Behind a window in a pallet shuttle's side, two copper contacts wait for a charger's sprung pins. Design the piece that holds and insulates them at 54 V.

The window is 80 wide and 44 high. The contacts are 28 wide, 4 thick and 40 mm apart between centres, each with two M4 screws 22 apart, one above the other. Their cables are bolted on behind, at tabs that pass under the piece with 24 mm from its middle to the tab. It is mounted on two M6 standoffs 110 apart, with 18 mm steel washers on both faces; the washers' seat lies 23.4 mm behind the skin. Keep 10 mm between any two live or earthed metals on its face. The other side of the shuttle has the same window and no contacts, and wants it closed. 200 a year, dry and dusty.

Phenolic laminate insulates, stays flat under the pins' push and comes as flat bar, so a saw and a drilling jig are all it needs. No mould has to be paid for.

The piece is 128 × 40 × 15. With the contacts' 4 mm on top, their faces lie 4.4 mm behind the skin, where the pins reach them but a passing wall doesn't. The contacts stand 12 mm from each other and from the steel washers. The length ends level with the washers' rims, 9 mm beyond the M6 holes.

At 40 high it stops 4 mm above the contacts' tabs. Seen from the front, it covers the window but for 2 mm at top and bottom. On the side without contacts that doesn't close it: the piece's face lies 8.4 mm behind the skin, and the gap all round lets in pallet splinters and a slim finger. So the side skin's designer is asked for a 2 mm plastic sheet, 90 × 52, glued behind the skin over that window. It laps the skin by 5 mm at each end and 4 mm at top and bottom, and stays 6.4 mm in front of this piece, clear of its screws. Without the sheet that side isn't closed. Two 6.6 and four 4.5 mm holes go straight through.

The model, in FreeCAD:

```python
"""Pad carrier. Insulates the two charging pads; on the side without pads it only backs the window's cover."""

import FreeCAD as App
import Part
from FreeCAD import Vector

CHARGER_SCREWS = 110
CARRIER = (128, 40, 15)
PAD_PITCH = 40
PAD_SCREWS = 22
CLEAR = {3: 3.4, 4: 4.5, 5: 5.5, 6: 6.6, 8: 9, 10: 11}


def grid(dx, dy, x=0, y=0):
    """The corners of a rectangle about x, y; two points if one side is 0."""
    return sorted({(x + a * dx / 2, y + b * dy / 2) for a in (-1, 1) for b in (-1, 1)})


def on(z, points):
    """Places on the face at height z."""
    return [Vector(x, y, z) for x, y in points]


def drill(shape, places, d, depth=20):
    return shape.cut([Part.makeCylinder(d / 2, depth, p, Vector(0, 0, -1)) for p in places])


def pad_screws():
    return grid(PAD_PITCH, PAD_SCREWS)


carrier = Part.makeBox(*CARRIER, Vector(-CARRIER[0] / 2, -CARRIER[1] / 2, 0))
carrier = drill(carrier, on(CARRIER[2], grid(CHARGER_SCREWS, 0)), CLEAR[6])
carrier = drill(carrier, on(CARRIER[2], pad_screws()), CLEAR[4])

result = carrier
Part.show(result)
```
